Hold a small reducer at its proper distance from a robot's wrist casting.

- Datum: the faced end of the casting's neck, about 98 mm across, with a 66 mm bore, eight M4 threads and a 4 mm pin hole on a circle of 78 mm, the pin hole midway between two threads.
- The reducer's flange must seat 18 mm in front of it. The flange is 88 mm across, with eight holes and a pin hole on the same circle. Its body, 66 mm across, reaches 28.5 mm back from the seat.
- The tool side turns with the reducer's output. Its zero is set with a 3.2 mm blade against this part, a quarter turn clockwise from the pin hole as seen from the tool.
- Load from the tool: 45 N m of tilt, 34 N m of torque.
- In view, among weld spatter. 120 a year.

This is a spacer in the load path, so its two faces must be parallel and its bore true. A turned ring of 6061, 18 mm long, gives both.

The 66 mm bore slides on the reducer's body, which centres it and still enters the neck by 10.5 mm. So the reducer is centred by the casting itself, and the ring adds no error of its own.

Long M4 screws pass through the reducer's flange and eight 4.5 mm holes here into the neck. The 45 N m of tilt adds only 4 × 45/(8 × 0.078) = 288 N to the worst of them. A reamed 4 mm hole lets one long pin clock all three pieces.

The outside is 95 mm: within the neck's outline, and 3.5 mm wider all round than the reducer's flange. On that free rim I mill the zero slot, 2 mm deep, where the blade can reach it.

The part in CadQuery (millimetres):

```python
"""J6 collar."""

import cadquery as cq

CLEARANCE = {3: 3.4, 4: 4.5, 5: 5.5, 6: 6.6, 8: 9, 10: 11, 16: 17.5}

LEAD = 0.5
MARK_W, MARK_DEPTH = 3.175, 2  # at the zero of an axis, a blade enters a slot in each of its two links
J6_UNIT_BODY = 66
J6_COLLAR_D, J6_COLLAR_L = 95, 18
J6_CASE_PCD = 78
J6_CASE_SCREW, J6_CASE_PIN_D = 4, 4
COLLAR_MARK = (45, 50, 270)

r0, r1, angle = COLLAR_MARK

collar = (
    cq.Workplane("XY")
    .circle(J6_COLLAR_D / 2)
    .extrude(J6_COLLAR_L)
    .faces(">Z").edges().chamfer(2)
    .faces("<Z").edges().chamfer(LEAD)
    .faces(">Z").workplane(origin=(0, 0, 0))
    .hole(J6_UNIT_BODY)
    .edges(cq.selectors.RadiusNthSelector(0)).chamfer(LEAD)
)

# Clearance holes for the case screws
collar = (
    collar.faces(">Z").workplane(origin=(0, 0, 0))
    .polarArray(J6_CASE_PCD / 2, 22.5, 360, 8)
    .hole(CLEARANCE[J6_CASE_SCREW])
)

# Hole for the dowel
collar = (
    collar.faces(">Z").workplane(origin=(0, 0, 0))
    .pushPoints([(J6_CASE_PCD / 2, 0)])
    .hole(J6_CASE_PIN_D)
)

# A slot below the top face, along a radius
mark = (
    cq.Workplane("XY", origin=(0, 0, J6_COLLAR_L))
    .polarArray((r0 + r1) / 2, angle, 360, 1)
    .slot2D(r1 - r0 + MARK_W, MARK_W)
    .extrude(-MARK_DEPTH)
)

result = collar.cut(mark)
```
